An arm keeps a pH electrode upright by means of a thin rod that runs parallel to its outer link. The rod turns on two 3 mm hardened dowels, 177 mm apart, and play at each should be about 0.03 mm. Its line swings between 7.3 and 10 mm from the link's pivot line, where a 4 mm bolt and a 4 mm pin cross; the link's web lies 14 mm from that line, on the rod's far side, and ribs leave 3.2 mm for its thickness. A balance spring of 0.9 mm wire hooks on 143 mm from the inner dowel, about 5 mm off the rod's line towards the pivots, and pulls towards that dowel with up to 21 N. Salt solution may drip on it. Make 5,000 a year.

Salt and a narrow slot point to stainless steel, and a flat outline with holes to laser cutting from 2.66 mm sheet, which leaves about 0.3 mm each side between the ribs. A laser hole isn't true enough for 0.03 mm of play, so the two pivot holes are drilled and reamed to 3.03 mm.

The bar is 5 mm wide. At its furthest swing its edge is 12.5 mm from the pivot line, 1.5 mm clear of the web. The ends widen to 7 mm eyes, which leave 2 mm round each hole, and 3 mm radii blend them into the bar.

A lug 5.5 mm wide with a 2 mm hole takes the spring's hook. Its 5.2 mm offset bends the bar: 21 x 5.2 = 109 N mm on a section of 11 mm³ is 10 MPa, which is slight. Buckling would need over 400 N.

The part in build123d (millimetres):

```python
"""Upper rod."""

from build123d import *

UPPER = 177
ROD_SHEET, ROD_WIDTH, ROD_EYE, ROD_BLEND = 2.66, 5, 7, 3
LUG = 5.5
LUG_AT = (143, 5.2)
LUG_HOLE = 2
PLAY = 0.03
ROD_PIN = 3
CUT = Mode.SUBTRACT


def prism(plan, z0, z1, spots=((0, 0),), taper=0, mode=Mode.ADD):
    """A sketch at z0, extruded to z1, narrowed by the draft angle and copied to each spot."""
    with BuildPart() as block:
        extrude(plan, z1 - z0)
        if taper:
            draft([face for face in block.faces() if abs(face.normal_at().Z) < 0.5], Plane.XY, taper if z1 > z0 else -taper)
    with Locations(*[(x, y, z0) for x, y in spots]):
        add(block.part, mode=mode)


def disc(d, z0, z1, *args, **more):
    """Round bosses or holes."""
    with BuildSketch() as plan:
        Circle(d / 2)
    prism(plan.sketch, z0, z1, *args, **more)


def rod(length):
    with BuildPart() as part:
        with BuildSketch() as plan:
            Rectangle(length, ROD_WIDTH, align=(Align.MIN, Align.CENTER))
            with Locations((0, 0), (length, 0)):
                Circle(ROD_EYE / 2)
            fillet([v for v in plan.vertices() if abs(abs(v.Y) - ROD_WIDTH / 2) < 0.01], ROD_BLEND)
        extrude(amount=ROD_SHEET)
        disc(ROD_PIN + PLAY, 0, ROD_SHEET, [(0, 0), (length, 0)], mode=CUT)
    return part.part


with BuildPart() as part:
    add(rod(UPPER))
    with BuildSketch():
        with Locations(LUG_AT):
            Circle(LUG / 2)
            Rectangle(LUG, LUG_AT[1], align=(Align.CENTER, Align.MAX))
            Circle(LUG_HOLE / 2, mode=CUT)
    extrude(amount=ROD_SHEET)

result = part.part
```
